A thin seconds hand cannot grip its arbor by itself. Design the small sleeve between the two.

Heights are from the arbor's shoulder.
- The arbor is 0.6 mm across up to the shoulder, then 0.51 mm up to 0.9 mm, where it ends.
- The hand is 0.2 mm thick with a 0.8 mm hole and a hub 1.5 mm across. Its blade reaches 11.3 mm from the arbor's axis. Its underside must lie at 0.65 mm, and it will be soldered.
- The date hand turns below; its highest point is 0.15 mm under the shoulder.
- The crystal is 1.1 mm above the shoulder.

A watchmaker must be able to pull hand and sleeve off and press them on again. In a fall at 5000 g the two, about 0.015 g together, pull with 0.7 N. Red-gold colour, 300 a year.

The sleeve has to press on, come off again, and hold the hand level. Free-cutting brass suits all three: it is easily turned and drilled at this size, takes solder and gilding, and yields a little on the steel arbor.

The bore is 0.5 mm on a 0.51 mm seat. It grips over the full 0.9 mm of height, since the hand's own 0.2 mm of thickness would be too short a guide for a blade this long. The lower end stops on the arbor's shoulder, which sets the hand's height without measuring.

The body is 1.05 mm across and 0.65 mm high, a wall of 0.275 mm. Above it a neck of 0.77 mm enters the hand's hole with 0.03 mm for solder. The step between them is the hand's seat. The neck ends 0.05 mm above the hand, flush with the arbor and 0.2 mm below the crystal.

The part in OpenSCAD (millimetres):

```openscad
// Second collet. z = 0 is the hand's underside, 0.65 above the arbor's shoulder.

$fn = 96;

PLAY = 0.03;
SECOND_HOLE = 0.5;
THICK = 0.2;
PIPE = 0.65; // how far the hand's collet reaches down, to a shoulder of the arbor
// a collet's diameters over its hole's, and its rim's height over the hand
COLLET_NECK = 0.3;
COLLET_BODY = 0.55;
COLLET_PROUD = 0.05;

bore = SECOND_HOLE;
eps = 0.01;

module body() {
    translate([0, 0, -PIPE])
        cylinder(h = PIPE, d = SECOND_HOLE + COLLET_BODY);
}

module neck() {
    translate([0, 0, -eps])
        cylinder(h = THICK + COLLET_PROUD + eps, d = SECOND_HOLE + COLLET_NECK - PLAY);
}

difference() {
    union() {
        body();
        neck();
    }
    translate([0, 0, -PIPE - eps])
        cylinder(h = PIPE + THICK + COLLET_PROUD + 2 * eps, d = bore);
}
```
